- Elbow axle of a robot arm, which also carries the two cheeks of a bell crank outside the elbow.
- Datum: middle of the lower arm's eye; z along the axis, front positive.
- Eye: 42 wide, clamps a 20 mm diameter.
- Fork bearings 20 x 42 x 16: the front one from z 26 to 42, the rear one from -25.7 to -41.7, with a loose spacer between it and the eye. Inner rings are pressed on.
- Cheek bearings 15 x 32 x 13: from 56 to 69 at both ends, pressed on and held by an end washer.
- Brake stop: 3.8 kN at each cheek bearing.
- Everything but the front fork bearing goes on after the pin is in the eye.
- 40 a year.

Every diameter must let the next piece past, so the pin steps down outward. It is 20.01 mm through the eye and fork bearings, 19.8 beyond them, and 15.01 at the cheeks. The extra hundredth gives the bearings their press fit, while the relief lets the fork bearings slide up freely.

One collar, 26 mm across, fills the 5 mm between eye and front bearing and sets the pin's place. The rear side has none, so the pin enters the eye from the front.

The cheeks alone bend the pin with 3.8 kN x 28.5 mm = 108 N m at the fork bearings. That is 138 MPa in a solid 20 mm section; a 15 mm bore would raise it to about 200. The middle therefore stays solid.

Each end stops 0.5 mm inside its bearing, so that an M8 bolt and washer clamp the ring. It is turned from stainless bar, tapped and ground.

The part in FreeCAD (millimetres):

```python
"""Crank pin."""

import FreeCAD as App
import Part
from FreeCAD import Vector

PITCH = {3: 0.5, 4: 0.7, 5: 0.8, 6: 1, 8: 1.25, 10: 1.5, 12: 1.75, 16: 2}
TAP_DRILL = {3: 2.5, 4: 3.3, 5: 4.2, 6: 5, 8: 6.8, 10: 8.5, 12: 10.2, 16: 14}
RUN_OUT = 3  # pitches drilled below a blind thread
LEAD_IN = 0.5
JOURNAL_GRIP = 0.01  # on the diameter of each ground bearing journal, k5
SHAFT_SHORT = 0.5  # the pin ends inside its outer bearings, so that the end washers clamp their rings
PIVOT_W = 86  # over the walls of forks and carriers
EYE_W = 42
PIVOT_BEARING, ELBOW_BEARING, CRANK_BEARING = (20, 42, 12), (20, 42, 16), (15, 32, 13)  # 6004 in the carriers, 3004 in the forks, 3002 in the cheeks
PIN_D, CRANK_JOURNAL = PIVOT_BEARING[0] + JOURNAL_GRIP, CRANK_BEARING[0] + JOURNAL_GRIP
CAP_PILOT_L = 1
CAP_PILOT_Y = PIVOT_W / 2 - CAP_PILOT_L
SPACER_D = 26
PIN_RELIEF_D = 19.8  # of the crank pin, beyond the elbow's bearings
CHEEK_Y = 48
CHEEK_T = 22
CRANK_BEARING_Y = CHEEK_Y + CHEEK_T - CAP_PILOT_L - CRANK_BEARING[2]
PIN_TAP = 16


def drilled(shape, origin, normal, d, depth):
    return shape.cut(Part.makeCylinder(d / 2, depth, origin, normal * -1))


def drill_depth(size, depth):
    return depth + RUN_OUT * PITCH[size]


def tapped(shape, origin, normal, size, depth):
    shape = drilled(shape, origin, normal, size, depth)
    return drilled(shape, origin, normal, TAP_DRILL[size], drill_depth(size, depth))


def section(profile):
    """The half section of a turned shape, from (radius, length) points."""
    points = [Vector(r, 0, z) for r, z in profile]
    return Part.Face(Part.makePolygon(points + points[:1]))


def collar_end(bearing):
    """Where the front bearing stops on its pin, from the middle of the eye."""
    return CAP_PILOT_Y - bearing[2]


def pin_collar(bearing):
    """Between the eye and the front bearing."""
    r, collar, end, c = PIN_D / 2, SPACER_D / 2, collar_end(bearing), 0.3
    return [(r, EYE_W / 2), (collar - c, EYE_W / 2), (collar, EYE_W / 2 + c), (collar, end - c), (collar - c, end), (r, end)]


CRANK_PIN_END = CRANK_BEARING_Y + CRANK_BEARING[2] - SHAFT_SHORT


def crank_pin_profile():
    """An elbow pin with a journal for a cheek beyond each end."""
    relief, journal, c = PIN_RELIEF_D / 2, CRANK_JOURNAL / 2, LEAD_IN
    front = [(PIN_D / 2, PIVOT_W / 2), (relief, PIVOT_W / 2 + c), (relief, CRANK_BEARING_Y - 1), (relief - 1, CRANK_BEARING_Y), (journal, CRANK_BEARING_Y),
             (journal, CRANK_PIN_END - c), (journal - c, CRANK_PIN_END), (0, CRANK_PIN_END)]
    return pin_collar(ELBOW_BEARING) + front + [(r, -z) for r, z in reversed(front)]


pin = section(crank_pin_profile()).revolve(Vector(0, 0, 0), Vector(0, 0, 1), 360)
for side in (1, -1):
    pin = tapped(pin, Vector(0, 0, side * CRANK_PIN_END), Vector(0, 0, side), 8, PIN_TAP)

result = pin
Part.show(result)
```
